Design the fixed hip pivot of a small toy robot.

- Datum: hip axis is z, outward from the leg's middle plane; x back, y up.
- Pelvis: two halves close on the block at x = 0. Their side wall spans z = -8 to -10, with a pocket behind it to -11.5.
- Leg: bore 8.2 mm up to a step at z = 4, then a 4.9 mm hole. A washer-head screw, 2.3 x 8, must seat at z = 8.2 over a spring.
- Link: eye with a 4.1 mm bore, 2.4 mm thick, centred at x = -8.5, z = 0.
- The leg swings 10 degrees each way. A curved slot in it, 5.5 mm wide at 8.5 mm radius, needs something to stop against. An opening 5.4 mm wide joins this slot to the bore.
- Two 0.9 mm motor leads pass from pelvis to leg.
- Load: 67 N along the leg for ten seconds.
- One design for left and right; 200,000 a year.

One piece has to be pivot, link anchor, stop and wire guide. I mould it in acetal, which runs against the leg without a bush.

An 8 mm trunnion carries the leg. The pull acts 8 mm outside the pelvis wall: 67 N x 8 mm / 49 mm³ = 11 MPa, well within acetal's strength. Beyond it a 4.5 mm spigot ends at z = 8.2, so the screw tightens on the spigot and leaves the leg free.

The link pin is 4 mm, on a 5.2 mm collar that also meets the ends of the leg's slot. A 3 mm web ties it to the trunnion.

A teardrop flange, 1.4 mm thick and 1.2 mm wider than the body all round, is trapped behind the pelvis wall. Its shape stops the block from turning.

The leads lie in a slot open toward the back, so they can be laid in sideways with their plug on. The block is symmetric about the horizontal plane, so turned over it fits the other hip.

CAD program (build123d, mm):

```python
"""Hip block. Trapped in the pelvis."""

import math
from build123d import *

DRAFT = 0.7  # degrees on ribs, bosses and pockets
WALL = 2
THIN = 1.4
PLAY = 0.1
LEAD_IN = 0.25
PEG = 1.8
FAR = 50  # clear of every piece
PILOT = 1.9
LEG_X = 32.5
LINK_X = -8.5  # the parallel link runs this far ahead of hip and ankle
PELVIS_X = 24.5
TRUNNION = 8
TRUNNION_END = 4
SPIGOT = 4.5
HIP_SEAT = 5.3
HIP_SPRING = (6, 0.45, 2.9)  # outside diameter, wire and fitted length
HIP_HEAD = HIP_SEAT + HIP_SPRING[2]
BLOCK_R, BLOCK_NOSE, BLOCK_FLANGE, BLOCK_WEB = 5.2, 3.2, 1.2, 3
LINK_PIN = 4
LINK_COLLAR = 5.2
LINK_THICK = 2.4
LINK_TOP = 0


def contour(points, inset=0, z=0):
    """A closed outline, moved inward by inset: a smooth curve through points (x, y), or a polygon with corners (x, y, radius)."""
    turn = math.copysign(1, sum(a[0] * b[1] - a[1] * b[0] for a, b in zip(points, [*points[1:], points[0]])))
    spots = [Vector(p[0], p[1], z) for p in points]
    inward = lambda way: Vector(-way.Y, way.X) * turn
    if len(points[0]) == 2:
        curve = Edge.make_spline([*spots, spots[0]], [(spots[1] - spots[-1]).normalized()] * 2, scale=False)
        return Wire([Edge.make_spline([curve @ (k / 40) + inward(curve % (k / 40)) * inset for k in range(40)], periodic=True, parameters=list(range(41)))])
    corners, edges = [], []
    for k, spot in enumerate(spots):
        a, b = (spot - spots[k - 1]).normalized(), (spots[(k + 1) % len(spots)] - spot).normalized()
        tip, bend = spot + (inward(a) + inward(b)) * (inset / (1 + a.dot(b))), math.acos(a.dot(b))
        radius = points[k][2] and max(points[k][2] - inset * math.copysign(1, a.cross(b).Z * turn), 0.1)
        run = radius * math.tan(bend / 2)
        corners.append((tip - a * run, tip + (b - a).normalized() * radius * (1 / math.cos(bend / 2) - 1), tip + b * run))
    for k, (start, middle, end) in enumerate(corners):
        edges.append(Edge.make_line(corners[k - 1][2], start))
        if points[k][2]:
            edges.append(Edge.make_three_point_arc(start, middle, end))
    return Wire(edges)


def pad(points, z0=0, z1=FAR, inset=0, draft=0):
    """An outline extruded from z0 to z1, growing by the draft."""
    if not draft:
        return Solid.extrude(Face(contour(points, inset, z0)), (0, 0, z1 - z0))
    return Solid.make_loft([contour(points, inset, z0), contour(points, inset - abs(z1 - z0) * math.tan(math.radians(draft)), z1)], ruled=True)


def rib(x0, x1, y0, y1, z0, z1, draft=DRAFT, corner=0):
    """A bar that has its size at z0 and grows toward z1."""
    return pad([(x0, y0, corner), (x1, y0, corner), (x1, y1, corner), (x0, y1, corner)], z0, z1, draft=draft)


def post(x, y, d, z0, z1, draft=DRAFT):
    """A round post that has its diameter at z0 and grows toward z1."""
    plane, long = Plane((x, y, z0), x_dir=(0.6, 0.8, 0), z_dir=(0, 0, z1 - z0)), abs(z1 - z0)
    return Solid.make_cone(d / 2, d / 2 + long * math.tan(math.radians(draft)), long, plane) if draft else Solid.make_cylinder(d / 2, long, plane)


def turned(points, axis, side=1):
    """A polygon of (along, radius, corner) turned about an axis; its seam lies away from the half on that side."""
    across = Vector(1, 0, 0) if abs(axis.direction.Z) > 0.9 else Vector(0, 0, -side)
    plane = Plane(axis.position, x_dir=axis.direction, z_dir=axis.direction.cross(across))
    return Solid.revolve(plane * Face(contour([(*p, 0)[:3] for p in points])), 360, axis)


def pilot(x, y, mouth, end):
    """A screw's pilot hole, which narrows from its mouth."""
    return post(x, y, PILOT, mouth + math.copysign(0.5, mouth - end), end, -0.6)


def hip_block_outline(grow=0):
    """A teardrop round trunnion and link pin."""
    lean = math.asin((BLOCK_R - BLOCK_NOSE) / -LINK_X)
    with BuildSketch() as outline:
        with BuildLine():
            big, small = (Vector(x - (r + grow) * math.sin(lean), (r + grow) * math.cos(lean)) for x, r in ((0, BLOCK_R), (LINK_X, BLOCK_NOSE)))
            ThreePointArc(big, (BLOCK_R + grow, 0), (big.X, -big.Y))
            Line((big.X, -big.Y), (small.X, -small.Y))
            ThreePointArc((small.X, -small.Y), (LINK_X - BLOCK_NOSE - grow, 0), small)
            Line(small, big)
        make_face()
    return outline.face()


BLOCK_FACE = PELVIS_X - LEG_X + 0.45


def link_pin(root, middle):
    """A pin for the link's eye, which lies about middle; its collar starts at root."""
    collar, end = middle - LINK_THICK / 2 - PLAY, middle + LINK_THICK / 2
    return turned([(root, 0), (root, LINK_COLLAR / 2 + 0.04), (collar, LINK_COLLAR / 2 - 0.04), (collar, LINK_PIN / 2), (end - LEAD_IN, LINK_PIN / 2), (end, LINK_PIN / 2 - LEAD_IN), (end, 0)], Axis((LINK_X, 0, 0), (0, 0, 1)))


back = PELVIS_X - LEG_X - WALL - PLAY
with BuildPart() as block:
    extrude(Pos(0, 0, back) * hip_block_outline(), BLOCK_FACE - back, dir=(0, 0, 1))
    extrude(Pos(0, 0, back) * hip_block_outline(BLOCK_FLANGE), THIN, dir=(0, 0, -1))
    add(turned([(back, 0), (back, TRUNNION / 2 + 0.04), (TRUNNION_END - 0.4, TRUNNION / 2 - 0.07), (TRUNNION_END, TRUNNION / 2 - 0.4), (TRUNNION_END, SPIGOT / 2 + 0.02), (HIP_HEAD - LEAD_IN, SPIGOT / 2 - 0.02),
                (HIP_HEAD, SPIGOT / 2 - LEAD_IN), (HIP_HEAD, 0)], Axis.Z))
    add(link_pin(back, LINK_TOP))
    add(rib(LINK_X, 0, -BLOCK_WEB / 2, BLOCK_WEB / 2, LINK_TOP - LINK_THICK / 2 - 0.5, back, 0.5))
    add([pilot(0, 0, HIP_HEAD, -2.5), post(0, 0, PILOT + 0.8, -2, -20), post(LINK_X, 0, PEG, -3.5, -20, 0.5)], mode=Mode.SUBTRACT)  # pilot hole and coring
    add(rib(2.5, BLOCK_R + BLOCK_FLANGE + 1, -1.1, 1.1, -20, TRUNNION_END + 0.01, 0.5), mode=Mode.SUBTRACT)

result = block.part
```
